Draw the sheet for a servo motor's stator stack, 45.5 mm long. We build 4,000 motors a year.

The rotor has 8 poles, is 20.3 mm across and turns at up to 6,000 rpm. There are 12 coils, one to a tooth, with a tooth centred on 0°. Each has 53 turns of 0.355 mm wire, laid by a needle that works from the bore. Slots are lined with 0.2 mm film.

The stack is held by an aluminium housing, bored 38 mm H7 and shrunk on hot; it must stay tight 75 K above room temperature. A 2 mm wide key reaches in to radius 18 mm at 330°. End formers locate with four 1.2 mm pegs at radius 17.6 mm, at 0°, 90°, 180° and 270°.

Eight poles at 6,000 rpm mean 400 Hz in the iron, so I use thin electrical steel, M270-35A at 0.35 mm. At 130 a motor, 520,000 a year pay for a progressive die.

The bore is 21 mm, which leaves 0.35 mm to the rotor. Teeth are 2.6 mm wide and parallel. The slots run from radius 11.4 to 16.7 mm, about 25 mm² each; 106 wires fill 10.5 mm² of that, which a needle can still lay. The mouth is 1.6 mm, room for the needle and little more, since a wide mouth adds cogging.

Outside, the sheet is 38.09 mm. The warm housing gives up 0.03 mm of that grip and its tolerance 0.025 mm, so some is always left. The 1.3 mm peg holes and the key notch lie behind teeth, where the ring is deepest.

CAD program (CadQuery, mm):

```python
"""Stator lamination."""

import math
import cadquery as cq

KEY_ANGLE = 330
KEY_W = 2
KEY_PLAY = 0.05
SLOTS = 12
STATOR_D = 38
STATOR_BORE = 21
SHEET = 0.35
SHRINK_FIT = 0.09
HALF_SLOT = math.radians(180 / SLOTS)
TOOTH_W, SLOT_MOUTH, SLOT_TOP, SLOT_FLOOR, SLOT_R = 2.6, 1.6, 11.4, 16.7, 0.4
PEGS = 4
PEG_CIRCLE = 35.2
PEG_HOLE = 1.3


def flank(x, tooth=TOOTH_W):
    """Half the width of a slot at x along its middle."""
    return x * math.tan(HALF_SLOT) - tooth / 2 / math.cos(HALF_SLOT)


SLOT_OUTLINE = [
    (SLOT_TOP, -flank(SLOT_TOP)),
    (SLOT_FLOOR, -flank(SLOT_FLOOR)),
    (SLOT_FLOOR, flank(SLOT_FLOOR)),
    (SLOT_TOP, flank(SLOT_TOP)),
]
TOOTH_ANGLES = [360 / SLOTS * k for k in range(SLOTS)]
SLOT_ANGLES = [a + 180 / SLOTS for a in TOOTH_ANGLES]
KEY_R = STATOR_D / 2 - KEY_W / 2

mouth_start = STATOR_BORE / 2 - 1
mouth = (
    cq.Workplane("XY")
    .center((mouth_start + SLOT_TOP) / 2, 0)
    .rect(SLOT_TOP - mouth_start, SLOT_MOUTH)
    .extrude(SHEET)
)
slot = (
    cq.Workplane("XY")
    .polyline(SLOT_OUTLINE)
    .close()
    .extrude(SHEET)
    .edges("|Z")
    .fillet(SLOT_R)
    .union(mouth)
)

key_notch = (
    cq.Workplane("XY")
    .center(KEY_R + KEY_W / 2, 0)
    .rect(KEY_W, KEY_W + KEY_PLAY)
    .extrude(SHEET)
    .rotate((0, 0, 0), (0, 0, 1), KEY_ANGLE)
)

lamination = (
    cq.Workplane("XY")
    .circle((STATOR_D + SHRINK_FIT) / 2)
    .circle(STATOR_BORE / 2)
    .polarArray(PEG_CIRCLE / 2, 0, 360, PEGS)
    .circle(PEG_HOLE / 2)
    .extrude(SHEET)
    .cut(key_notch)
)
for angle in SLOT_ANGLES:
    lamination = lamination.cut(slot.rotate((0, 0, 0), (0, 0, 1), angle))

result = lamination
```
